- Front half of a toy dog's round head, about 79 mm wide. Datum: head's middle, x forward, z up; the rear half meets it at x 0.
- Rear half: a lip 0.8 thick and 1.2 high; 2.2 mm tapping screws from behind at (y, z) = (±17, 31) and (±22, −24).
- Ears: oval pegs, 5.6 × 7.6, leave the seam at y ±38.1, z 13; their flanges lie inside.
- Neck: oval 13 × 23, with a flange 16.6 × 26.6 from z −35 to −32.4. Both halves hold it, and the head's wires come up through a slot in it, 4.6 × 8.8.
- Crown: three raised strokes, 4.6 wide and 0.45 high, at y −12, 0 and 12, run on from the rear half to x 5.5.
- Eye unit: flange front at x 12.3, screws at y ±29, z 0. It carries a visor 68 wide, flush with the face, that tapers inward.
- Nose: about 20 × 13, seated at x 42.5, one screw from behind at z −1.8; its moulding leaves a stub under the top of its rim.
- Loads: 90 N forward on the nose, 90 N sideways on an ear.
- 100,000 a year.

Everything that a child sees on the face has to be held from inside, so I make one ABS moulding, parted at the x 0 seam, with all its bosses pointing backward. The wall is 2 mm.

The bosses for the head and eye-unit screws are 4.3 mm across. The visor's window tapers inward like the visor, so the outer tool half forms it and the visor seats without a step.

The nose sits in a pocket with a flat floor 1.8 mm thick, which takes the 90 N pull under the screw's head. A dent 0.7 mm deep at its top clears the nose's stub.

Half notches in the seam take the ear pegs and the neck, and the rear half closes them. A floor under the neck's flange and a 1.6 mm shelf above it, on four webs, leave it 0.1 to 0.2 mm each way. The inner tool half draws out backward, so the floor's top rises 0.6° toward the front, from z −35.2 at the seam, and runs out in the front wall at about x 21. A floor that fell 0.6° and ended at x 17 would stand 0.7 mm above the wall there, and lock the part on the tool.

The edge has a rebate for the rear half's lip. Above each ear a tongue reaches 4.5 mm into the rear half; its sides lean 3°, so that the tool halves can shut there.

CAD program (CadQuery, mm):

```python
"""Face shell."""

import math
import cadquery as cq

WALL = 2
DRAFT, PIN_DRAFT, SHUT_DRAFT = 0.8, 0.6, 3  # of walls, of pins, and of notches in which core and cavity shut on each other
LIP_T = 0.82
LIP_H = 1.2
GAP = 0.1
RELIEF_DEPTH = 0.7  # room for the vestige of a gate
PILOT_R = 0.9
CLEAR_R = 1.2
BOSS_R = 2.15
WELL_FLOOR = 1.8
NECK_X = 4
NECK_A = 6.5
NECK_B = 11.5
NECK_SLOT = (4.6, 8.8, 1)  # the head loom's plug passes through it
NECK_FLANGE_Z = 38.6
NECK_FLANGE_T = 2.6
SHELF_T, SHELF_WEB_Y, SHELF_WEB_T, SHELF_WEB_H = 1.6, (-14.2, -6.5, 6.5, 14.2), 1.2, 8  # in the head, over the neck's flange
HEAD_AT = (NECK_X, 0, 73.6)  # the head's middle, from the datum of the dog's body, from which NECK_FLANGE_Z counts too
HEAD_R, BROW_X, SKULL_X = 39.6, 41, 38.3
MUZZLE_Z, MUZZLE_X, MUZZLE_W, MUZZLE_UP, MUZZLE_DOWN, MUZZLE_N, MUZZLE_BLEND = -6.5, 47.5, 36.5, 23, 32.8, 2.5, 2
VISOR = [(40.5, 0, 9.6), (40.5, 9, 8), (38, 19, 4.2), (31, 27.5, 2.4), (22.5, 33, 7), (15.5, 34, 14.5), (12.5, 30.5, 23), (12, 24.5, 29), (14.5, 18, 32.6), (18, 9, 34.4), (19.5, 0, 34.8)]
VISOR_APEX = (-10, 0, 13)  # the window tapers toward this point
NOSE = [(0, 3.6), (5.4, 3.2), (9.2, 1.8), (9.9, -1.3), (7.8, -5.4), (4.1, -8.3), (0, -9.3)]  # y, z
NOSE_X = 42.5
NOSE_MIDDLE = -1.8
HEAD_SCREWS = [(17, 31), (-17, 31), (22, -24), (-22, -24)]  # y, z
CROWN_Y, CROWN_W, CROWN_TO, CROWN_H = (-12, 0, 12), 4.6, 5.5, 0.45  # three raised strokes that cross the seam; this half has their front ends, up to CROWN_TO
SEAM_JOG, SEAM_JOG_Z = 4.5, (18.8, 21.8)  # the seam steps back over each ear
EAR_AT = (0, 38.1, 13)
EAR_SPREAD = 9
EAR_PEG = (2.8, 3.8)
MASK_X = 11
MASK_T = 1.3
MASK_SCREWS = [(29, 0), (-29, 0)]


def polar(r, angle, start=(0, 0)):
    return start[0] + r * math.cos(math.radians(angle)), start[1] + r * math.sin(math.radians(angle))


Z = cq.Vector(0, 0, 1)


def rod(r, x0, x1, at=(0, 0), draft=0.0):
    """A round post or hole along x, of radius r at x0, that widens toward x1 by its draft."""
    length, start, way = abs(x1 - x0), cq.Vector(x0, *at), cq.Vector(math.copysign(1, x1 - x0), 0, 0)
    if not draft:
        return cq.Solid.makeCylinder(r, length, start, way)
    return cq.Solid.makeCone(r, r + length * math.tan(math.radians(draft)), length, start, way)


def brick(y0, y1, z0, z1, x0, x1, draft):
    """A rib or pocket of these sizes at x0, that widens toward x1 by its draft."""
    (y0, y1), grow = sorted((y0, y1)), abs(x1 - x0) * math.tan(math.radians(draft))
    ends = [
        cq.Wire.makePolygon([cq.Vector(*p) for p in ((x, y0 - g, z0 - g), (x, y1 + g, z0 - g), (x, y1 + g, z1 + g), (x, y0 - g, z1 + g))], close=True)
        for g, x in ((0, x0), (grow, x1))
    ]
    return cq.Solid.makeLoft(ends, True)


def oval(a, b, z0, z1):
    """An upright post or hole with half axes a and b."""
    return cq.Solid.makeLoft([loop([(a * c, b * s, z) for c, s in (polar(1, 22.5 * k + 45) for k in range(16))]) for z in (z0, z1)], True)


def pilot(at, x0, x1, r=PILOT_R):
    """The tapering hole for a thread-forming screw, with its lead-in at x0."""
    end = r - (x1 - x0) * math.tan(math.radians(PIN_DRAFT))
    return (
        cq.Workplane("XY", origin=(0, *at))
        .polyline([(x0 - 0.05, 0), (x0 - 0.05, r + 0.3), (x0 + 0.35, r), (x1, end), (x1, 0)])
        .close()
        .revolve(360, (0, 0, 0), (1, 0, 0))
        .val()
    )


def group(shapes):
    return cq.Workplane("XY").newObject(shapes)


def within(body, features):
    """What lies inside body of each feature."""
    return [solid for feature in features for solid in feature.intersect(body).Solids()]


def loop(points):
    """A smooth closed line through points."""
    return cq.Wire.assembleEdges([cq.Edge.makeSpline([cq.Vector(p) for p in points], periodic=True, parameters=list(range(len(points) + 1)))])


def both_sides(half, across=0):
    """The whole of a symmetric outline that starts and ends on its middle line."""
    return [*half, *(tuple(-v if k == across else v for k, v in enumerate(p)) for p in half[-2:0:-1])]


def spaced(points, count):
    """A closed outline as count points at even steps, taken from the middle one of three laps."""
    line = cq.Edge.makeSpline([cq.Vector(p) for p in [*points * 3, points[0]]])
    return [line.positionAt((1 + k / count) / 3) for k in range(count)]


def drawn_in(ring, by):
    """An anticlockwise outline, moved inward."""
    return [p + Z.cross(ring[(k + 1) % len(ring)] - ring[k - 1]).normalized() * by for k, p in enumerate(ring)]


def ease(x, start, end):
    t = min(max((x - start) / (end - start), 0), 1)
    return t * t * (3 - 2 * t)


def skin(rings, inset=0.0):
    """A smooth solid through rings of points that follow each other along x, moved inward by inset."""
    moved = []
    for i, ring in enumerate(rings):
        before, after = rings[max(i - 1, 0)], rings[min(i + 1, len(rings) - 1)]
        moved.append([p + (after[k] - before[k]).cross(ring[(k + 1) % len(ring)] - ring[k - 1]).normalized() * inset for k, p in enumerate(ring)])
    for i in (0, -1):
        level = sum(p.x for p in moved[i]) / len(moved[i])
        moved[i] = [cq.Vector(level, p.y, p.z) for p in moved[i]]
    return cq.Solid.makeLoft([loop(ring) for ring in moved])


def seam_band(inner, outer, x0, x1):
    """The lip or rebate of the head: what lies between two insets of its seam, from x0 to x1 across it."""
    seam = cq.Face.makePlane(300, 300, cq.Vector(0, 0, 0), cq.Vector(1, 0, 0))
    outline, opening = [seam.intersect(head_body(inset)).Faces()[0].outerWire() for inset in (outer, inner)]
    band = cq.Face.makeFromWires(outline, [opening]).translate(cq.Vector(x0, 0, 0))
    return cq.Solid.extrudeLinear(band, cq.Vector(x1 - x0, 0, 0))


def round_about(count):
    """Cosine and sine of count even steps, starting beside the bottom."""
    return [polar(1, 360 * (k + 0.5) / count - 90) for k in range(count)]


def head_point(way):
    """Where a ray from the head's middle leaves it: a round skull with the muzzle blended on."""
    skull = 1 / math.hypot(way.x / (BROW_X if way.x > 0 else SKULL_X), way.y / HEAD_R, way.z / HEAD_R)
    low, high = 0.0, 2.0 * HEAD_R
    for _ in range(24):
        muzzle = (low + high) / 2
        x, y, z = way.x * muzzle, way.y * muzzle, way.z * muzzle
        across = math.hypot(y / MUZZLE_W, (z - MUZZLE_Z) / (MUZZLE_UP if z > MUZZLE_Z else MUZZLE_DOWN))
        inside = abs(x / (MUZZLE_X if x > 0 else SKULL_X / 2)) ** MUZZLE_N + across**2 < 1
        low, high = (muzzle, high) if inside else (low, muzzle)
    blend = MUZZLE_BLEND * ease(way.x, 0, 0.8) + 0.01
    return way * (max(skull, muzzle) + max(blend - abs(skull - muzzle), 0) ** 2 / (4 * blend))


def head_ring(along, out):
    drop = 0.8 * MUZZLE_Z / MUZZLE_X * max(along, 0) ** 3
    return [head_point(cq.Vector(along, out * c, out * s + drop).normalized()) for c, s in round_about(32)]


# From the back of the skull to the tip of the muzzle, which lies below the middle.
head_rings = [head_ring(*polar(1, a)) for a in range(177, 0, -6)]


def head_body(inset=0.0):
    return skin(head_rings, inset)


def visor_cone():
    """The tapering window of the visor."""
    apex = cq.Vector(VISOR_APEX)
    rays = [cq.Vector(p) - apex for p in both_sides(VISOR, 1)]
    return cq.Solid.makeLoft([loop([apex + ray * (reach / ray.x) for ray in rays]) for reach in (8, 66)], True)


def nose_ring(x, grow):
    """The nose's outline at x, moved outward."""
    return loop([(x, p.x, p.y) for p in drawn_in(spaced(both_sides(NOSE)[::-1], 24), -grow)])


def ear_root(side):
    """In the head: the ear's peg, with y up the ear and z outward."""
    return cq.Location((EAR_AT[0], side * EAR_AT[1], EAR_AT[2]), (1, 0, 0), side * EAR_SPREAD + 90) * cq.Location((0, 0, 0), (0, 1, 0), 90 + 90 * side)


def head_openings():
    """The notches of both ear pegs and of the neck, which lie in the seam."""
    neck = oval(NECK_A + 0.25, NECK_B + 0.25, -HEAD_R - 4, NECK_FLANGE_Z - HEAD_AT[2] + 0.5)
    return [oval(EAR_PEG[0] + GAP, EAR_PEG[1] + GAP, -5, 4).moved(ear_root(side)) for side in (-1, 1)] + [neck]


def seam_jogs(grow=0.0, start=0.0):
    """The room of the face's two tongues, which reach into the skull above the ears."""
    return [brick(side * 26, side * 42, SEAM_JOG_Z[0] - grow, SEAM_JOG_Z[1] + grow, -SEAM_JOG - grow, start, SHUT_DRAFT) for side in (-1, 1)]


def neck_shelf(under, over):
    """The shelf over the neck's flange and its four webs, of which the outer two reach down to the wall; their corners are rounded."""
    near, far = SHELF_WEB_Y[2:]
    ends = []
    for x in (0.1, 45):
        grow = x * math.tan(math.radians(PIN_DRAFT))
        w = SHELF_WEB_T / 2 + grow
        foot, bottom, top, tip = under - 6, over + 0.1 - grow, over + SHELF_T + grow, over + SHELF_WEB_H + grow
        half = [
            (far - w, bottom), (far - w, foot), (far + w, foot), (far + w, tip), (far - w, tip),
            (far - w, top), (near + w, top), (near + w, tip), (near - w, tip), (near - w, top),
        ]  # y, z
        outline = half + [(-y, z) for y, z in reversed(half)]
        section = cq.Face.makeFromWires(cq.Wire.makePolygon([cq.Vector(x, y, z) for y, z in outline], close=True))
        corners = [v for v in section.Vertices() if over - 1 < v.Center().z < over + SHELF_T + 1]
        ends.append(section.fillet2D(SHELF_WEB_T / 2, corners).outerWire())
    return cq.Solid.makeLoft(ends, True)


def head_half():
    """The wall, the crown strokes and the socket for the neck's flange: a floor, and a shelf on four webs."""
    under, over = NECK_FLANGE_Z - HEAD_AT[2] - GAP, NECK_FLANGE_Z - HEAD_AT[2] + NECK_FLANGE_T + GAP
    strokes = [brick(y - CROWN_W / 2, y + CROWN_W / 2, 30, 45, 0, CROWN_TO, -2) for y in CROWN_Y]
    groove = [brick(-14, 14, under - 6, under - 0.1, 0, 26, PIN_DRAFT), neck_shelf(under, over)]  # the floor rises from the seam and runs out in the wall, so that the core draws out
    return (
        cq.Workplane(obj=head_body())
        .intersect(cq.Workplane("YZ").rect(300, 300).extrude(60))
        .union(group(within(head_body(-CROWN_H), strokes)))
        .cut(group([head_body(WALL)]))
        .union(group(within(core, groove)))
        .cut(group([oval(NECK_A - 2, NECK_SLOT[1] / 2 + 0.6, under, over + SHELF_T + 1)]))
    )


def nose_relief():
    """A dent in the floor of the nose's pocket, under the gate at the top of its rim."""
    return (
        cq.Workplane("YZ", origin=(NOSE_X - RELIEF_DEPTH, 0, NOSE[0][1] - 1))
        .placeSketch(cq.Sketch().rect(3.2, 2).vertices().fillet(0.5))
        .extrude(RELIEF_DEPTH + GAP, taper=-DRAFT)
    )


core = head_body(WALL / 2 + 0.2)  # inner features end inside the wall
bosses = [rod(BOSS_R, 0, 30, at, DRAFT) for at in HEAD_SCREWS] + [rod(BOSS_R, MASK_X + MASK_T, 35, at, DRAFT) for at in MASK_SCREWS]
nose_pad = cq.Solid.makeLoft([nose_ring(NOSE_X - WELL_FLOOR, 1.5), nose_ring(NOSE_X + 8, 1.8)], True)
nose_pocket = cq.Solid.makeLoft([nose_ring(NOSE_X, GAP), nose_ring(NOSE_X + 10, GAP + 0.2)], True)
pilots = [pilot(at, 0, 9 if at[1] > 0 else 17) for at in HEAD_SCREWS] + [pilot(at, MASK_X + MASK_T, 25) for at in MASK_SCREWS]
hollow = rod(HEAD_R - WALL + 0.05, 1, -SEAM_JOG - 1, draft=PIN_DRAFT)
rebate = seam_band(WALL + 0.4, WALL - 0.05 - LIP_T - GAP, -0.4, LIP_H + GAP).cut(*seam_jogs(0.2, 2))
tongues = [tongue.cut(hollow) for tongue in within(head_body(0.02), seam_jogs(start=0.3))]

face = (
    head_half()
    .cut(group([rebate]))
    .union(group(tongues))
    .union(group(within(core, bosses + [nose_pad])))
    .cut(group([visor_cone()]))
    .cut(group([nose_pocket]))
    .cut(nose_relief())
    .cut(group(pilots + [rod(CLEAR_R, NOSE_X - 3, NOSE_X + 1, (0, NOSE_MIDDLE))]))
    .cut(group(head_openings()))
)

result = face
```
